The last gear of a toy's drive turns a removable cross axle, which a child pushes in by hand: 4.78 mm across, 1.83 mm arms. Distances run outward from the module's middle. The axle's end comes in to 20.1 mm through the case wall, whose inner face is at 26.4 mm. Two split plastic bearings carry the gear, one of 3.25 mm bore at 13.6 to 15 mm and one of 7.65 mm bore at 22.6 to 24.2 mm. A 10-tooth PA6 pinion of module 0.5, with a profile shift of +0.3 module, drives it from 11.5 mm away, at 18.2 to 22.4 mm; on the same shaft, at 15.2 to 18.2 mm, spins a wheel of 18.7 mm diameter. Torque peaks at 75 mN·m at low speed. Make 200,000 a year.

The axle has to sit inside the gear's own bearing, so the outer journal is 7.4 mm thick and hollow. That leaves 1.3 mm of wall beyond the tips of the cross.

The socket is 6 mm deep and slightly tapered, except for the last 2.8 mm. There it is parallel and 0.02 mm tight, which holds the axle but lets a child pull it out.

On the inner side the neighbouring wheel sweeps to within 2.2 mm of this gear's axis. A second thick journal would hit it, so a 3 mm stub passes with 0.7 mm to spare.

The wheel has 36 teeth, which the centre distance gives, and is 3.6 mm wide. I use acetal for low friction in the plain bearings and against the PA6 pinion. One injection moulding makes gear, journals and socket, so they stay in line.

The part in build123d (millimetres):

```python
"""Output gear. Its journal holds the cross socket for the drive axle.

Z points outward; z = 0 lies 15.2 from the module's middle.
"""

import math
from functools import cache
from build123d import *

U = 8.0  # hole pitch
PLAY = 0.2  # between neighbouring blocks
AXLE = 4.78  # the system's cross axle
AXLE_ARM = 1.83
GRIP = 0.02  # the cross socket's land is so much smaller than the axle: 10 to 15 N by hand
AXLE_LAND = 2.8  # the parallel part of a cross socket; an axle's nose leaves 2 of it to grip
DRAFT = 0.6
SLOPE = math.tan(math.radians(DRAFT))
WALL = 1.5
CASE_X = 3.5 * U - PLAY / 2
MODULE = 0.5
BACKLASH = 0.1
SHIFT = 0.3  # pinions plus, wheels minus
PINION = 10
OUTPUT = 36
INNER_RIB = (12.6, 15.0)
INNER_ROW, OUTER_ROW = (15.2, 18.2), (18.8, 22.4)  # the two rows of gears
JOURNAL, STUB, GEAR_WEB = 7.4, 3.0, 1.2
X, Y, Z = Vector(1, 0, 0), Vector(0, 1, 0), Vector(0, 0, 1)
CUT, KEEP = Mode.SUBTRACT, Mode.INTERSECT


def at(origin, z=Z, x=None):
    """A place whose Z points along z and whose X along x."""
    z = Vector(z)
    return Location(Plane(origin, x_dir=x or (X if abs(z.X) < 0.5 else Y), z_dir=z))


def turned(*points):
    """A body of revolution about Z, from (radius, z) points."""
    with BuildPart() as body:
        with BuildSketch(Plane.XZ):
            with BuildLine():
                Polyline(*points, close=True)
            make_face()
        revolve(axis=Axis.Z)
    return body.part


def post(x, y, d, root, tip):
    """A drafted round post that has the diameter d at z = root."""
    return Pos(x, y) * turned((0, root), (d / 2, root), (d / 2 - abs(tip - root) * SLOPE, tip), (0, tip))


@cache
def axle_socket(deep=U, grip_at=U - AXLE_LAND):
    """A cross hole that opens at z = 0 and narrows toward +Z; from grip_at on it grips the axle on a parallel land."""
    flare, r, land_end = (grip_at + 0.3) * SLOPE, (AXLE - GRIP) / 2, grip_at + AXLE_LAND
    with BuildPart() as socket:
        for turn in (0, 90):
            with BuildSketch(Plane.XY.offset(-0.3)):
                Rectangle(AXLE + 2, AXLE_ARM - GRIP + 2 * flare, rotation=turn)
            extrude(amount=deep + 0.3, taper=DRAFT)
            with BuildSketch():
                Rectangle(AXLE + 2, AXLE_ARM - GRIP, rotation=turn)
            extrude(amount=min(deep, land_end))
        add(turned((0, -0.3), (r + flare, -0.3), (r, grip_at), (r, land_end), (r - U * SLOPE, land_end + U), (0, land_end + U)), mode=KEEP)
    return socket.part


@cache
def involute(teeth):
    """Spur teeth of 20 degrees; the first points along X."""
    shift, angle = SHIFT if teeth == PINION else -SHIFT, math.radians(20)
    pitch = MODULE * teeth / 2
    base, root, tip = pitch * math.cos(angle), pitch + MODULE * (shift - 1.25), pitch + MODULE * (shift + 0.95)

    def flank(r):
        roll = math.acos(min(1, base / r))
        half = (MODULE * (math.pi / 2 + 2 * shift * math.tan(angle)) - BACKLASH / 2) / (2 * pitch)
        half += math.tan(angle) - angle - math.tan(roll) + roll
        return Vector(r * math.cos(half), r * math.sin(half))

    foot = max(base, root)
    ahead = [flank(r) for r in (root, foot, (foot + tip) / 2, tip)]
    behind = [Vector(p.X, -p.Y) for p in ahead]
    following = [p.rotate(Axis.Z, 360 / teeth) for p in behind]
    with BuildLine() as tooth:
        ThreePointArc(*behind[1:])
        Line(behind[3], ahead[3])
        ThreePointArc(*ahead[1:])
        Polyline(*([ahead[1], ahead[0], *following[:2]] if root < base else [ahead[1], following[1]]))
    with BuildSketch() as outline:
        make_face([edge.rotate(Axis.Z, 360 * k / teeth) for k in range(teeth) for edge in tooth.edges()])
    return outline.sketch


def spur_wheel(teeth, row, hub=4.4):
    """A webbed wheel in one of the two rows; Z is the distance from the inner row's face."""
    low, high = (x - INNER_ROW[0] for x in row)
    rim, web = MODULE * teeth / 2 - 2, GEAR_WEB
    with BuildPart() as wheel:
        extrude(Pos(0, 0, low) * involute(teeth), amount=high - low, dir=Z)
        for face, way in ((low, 1), (high, -1)):
            floor = face + way * (high - low - web) / 2
            add(turned((hub / 2, face), (rim, face), (rim, floor), (hub / 2, floor)), mode=CUT)
    return wheel.part


GEAR_LONG = OUTER_ROW[1] - INNER_ROW[0]

mouth = CASE_X - WALL - 0.35 - INNER_ROW[0]
with BuildPart() as gear:
    add(spur_wheel(OUTPUT, OUTER_ROW, JOURNAL + 0.6))
    add([post(0, 0, JOURNAL, GEAR_LONG, mouth), post(0, 0, STUB, OUTER_ROW[0] - INNER_ROW[0], INNER_RIB[0] + 1.2 - INNER_ROW[0])])
    deep = mouth + INNER_ROW[0] - 2.5 * U
    add(at((0, 0, mouth), -Z) * axle_socket(deep, deep - AXLE_LAND), mode=CUT)

result = gear.part
```
